Please design the replaceable cutting insert for a ring that whirls threads on thin bar at up to 94 m/min, in oil.

Take the screw hole's centre and the base as datum. The insert sits on a flat floor against two upright walls, 60 degrees apart, each 4.76 mm from the hole's centre, 3.8 high, with a 0.2 foot radius. The third side is open and lies on a radius of the ring, whose axis is 13.5 mm along it from the hole. The edge must cut on a 12 mm circle.

An M4 screw with a 60 degree head, 6 across, holds it; its thread is 0.08 off centre towards the closed corner. Keep everything within 5 mm of the floor. At floor level the tilted bar reaches 6.74 mm from the ring's axis.

The thread: 1.25 pitch, 0.55 deep, flanks 15 (upper) and 40 degrees, 0.15 crest land, 0.25 root radii. Load is 300 N. Fresh edges must be cheap; we fit 6,000 inserts a year, plus spares.

Two walls at 60 degrees allow an equal triangle, and that gives three edges for one piece of carbide. At 6,000 a year and more, the blank is pressed and sintered, then ground where it seats and cuts, and PVD coated.

It is 4.1 mm thick, with a 0.3 mm chamfer round the base to clear the walls' foot radius. The 4.4 mm hole opens in a convex flare. The screw's cone bears on it at 5.4 mm diameter and can rock there as the offset thread pulls it over.

A notch at each corner forms the rake face at 9 degrees. The tip ends up 0.2 mm behind the ring's radius, which leaves 7 degrees of rake and turns 4 degrees of ground front relief into 6. Each flank has its own 3 degree relief, so the tooth narrows behind the edge.

Below the tooth the front leans back 8 degrees, to 6.88 mm from the ring's axis at the base, just clear of the bar.

CAD program (build123d, mm):

```python
"""Insert."""

from math import cos, radians, sin, tan
from build123d import *

SEAT_ANGLE = 60  # cone under all screw heads
INSERT_IC, INSERT_T, INSERT_EDGES = 9.525, 4.1, 3
BASE_CHAMFER = 0.3  # clears the radius at the foot of the pocket's walls
INSERT_MOUTH_D = 6.5
INSERT_HOLE_D = 4.4
BEARING_D, BEARING_DEPTH, BEARING_R = 5.4, 1, 6  # the screw's cone rocks on this circle of the convex flare
THROAT_D, THROAT_DEPTH = 4.8, 2.3  # the flare ends in a flat for the pressing punch
TIP_REACH, FACET_REACH, NOTCH_REACH = 7.5, 4, 3.8  # from the hole, along the free side
NOTCH_DEPTH, NOTCH_R, NOTCH_EXIT_ANGLE = 0.8, 0.5, 55
NOTCH_ANGLE = 9  # 7 degrees of positive rake in the ring
FACET_ANGLE, LEAD_ANGLE = 15, 8
TOOTH_H, TOOTH_W, CREST_W, TOOTH_R = 0.55, 1.1, 0.15, 0.25  # a buttress thread of 1.25 pitch, ground to order
UPPER_FLANK_ANGLE, LOWER_FLANK_ANGLE = 15, 40
FRONT_RELIEF, SIDE_RELIEF = 4, 3  # in the ring the tip and the lower flank clear by 6 degrees, the upper flank by 4.5
NOTCH_ROOT = Vector(-NOTCH_REACH, NOTCH_DEPTH - INSERT_IC / 2)
UPPER_FRAME, LOWER_FRAME = (Pos(-TIP_REACH, -INSERT_IC / 2, INSERT_T) * Rot(Z=-FRONT_RELIEF) * Rot(X=angle)
                            for angle in (-SIDE_RELIEF, SIDE_RELIEF))


def slope(angle):
    return tan(radians(angle))


def polar(length, angle):
    return Vector(length * cos(radians(angle)), length * sin(radians(angle)))


def flare_section():
    """Half of the insert's flare, down from the top face: mouth, convex seat and throat."""
    with BuildSketch() as flare:
        Rectangle(INSERT_MOUTH_D / 2, THROAT_DEPTH, align=(Align.MIN, Align.MAX))
        with Locations(Vector(BEARING_D / 2, -BEARING_DEPTH) + polar(BEARING_R, -SEAT_ANGLE / 2)):
            Circle(BEARING_R, mode=Mode.SUBTRACT)
        Rectangle(THROAT_D / 2, THROAT_DEPTH, align=(Align.MIN, Align.MAX))
    return Pos(Z=INSERT_T) * (Plane.XZ * flare.face())


def notch_outline(angle=NOTCH_ANGLE):
    """From the free side to the notch's root, and along the rake face past the cutting tip."""
    start, end = NOTCH_ROOT + polar(2 * NOTCH_DEPTH, -NOTCH_EXIT_ANGLE), NOTCH_ROOT - polar(INSERT_IC / 2, angle)
    with BuildSketch() as notch:
        Polygon(start, NOTCH_ROOT, end, (end.X, start.Y), align=None)
        fillet(notch.vertices().sort_by(Axis.Y)[-1], NOTCH_R)
    return notch.sketch


def form_corners():
    """Step, facet, crest land, thread tooth and lead-in, as (back from the tip, up from the top face)."""
    step = Vector(TIP_REACH - FACET_REACH, 0)
    facet = Vector(TOOTH_H, (TOOTH_H - step.X) * slope(FACET_ANGLE))
    upper = facet - Vector(0, CREST_W)
    lower = upper - Vector(0, TOOTH_W)
    return [Vector(step.X, INSERT_T), step, facet, upper,
            Vector(0, upper.Y - TOOTH_H * slope(UPPER_FLANK_ANGLE)), Vector(0, lower.Y + TOOTH_H * slope(LOWER_FLANK_ANGLE)),
            lower, lower + polar(INSERT_T, LEAD_ANGLE - 90)]


flare, notch, points = flare_section(), notch_outline(), form_corners()
top, bottom = points[0].Y, points[-1].Y
halves = [(UPPER_FRAME, [*points[:5], (0, bottom)], points[4]), (LOWER_FRAME, [(0, top), *points[5:]], points[5])]
with BuildPart() as insert:
    with BuildSketch():
        RegularPolygon(INSERT_IC, INSERT_EDGES, rotation=90)
    extrude(amount=INSERT_T)
    chamfer(insert.edges().group_by(Axis.Z)[0], BASE_CHAMFER)

    # Flared hole
    Hole(INSERT_HOLE_D / 2)
    revolve(flare, Axis.Z, mode=Mode.SUBTRACT)

    for corner in PolarLocations(0, INSERT_EDGES).locations:
        # Notch with the rake face
        extrude(corner * notch, amount=INSERT_T, mode=Mode.SUBTRACT)

        # Thread form across the thickness, each flank with its own relief
        for frame, outline, nose in halves:
            with BuildSketch(corner * frame * Rot(X=90)) as form:
                Polygon((-INSERT_T, top), (-INSERT_T, bottom), *reversed(outline), align=None)
                fillet(form.vertices().sort_by_distance(nose)[0], TOOTH_R)
            extrude(amount=INSERT_IC, both=True, mode=Mode.SUBTRACT)

result = insert.part
```
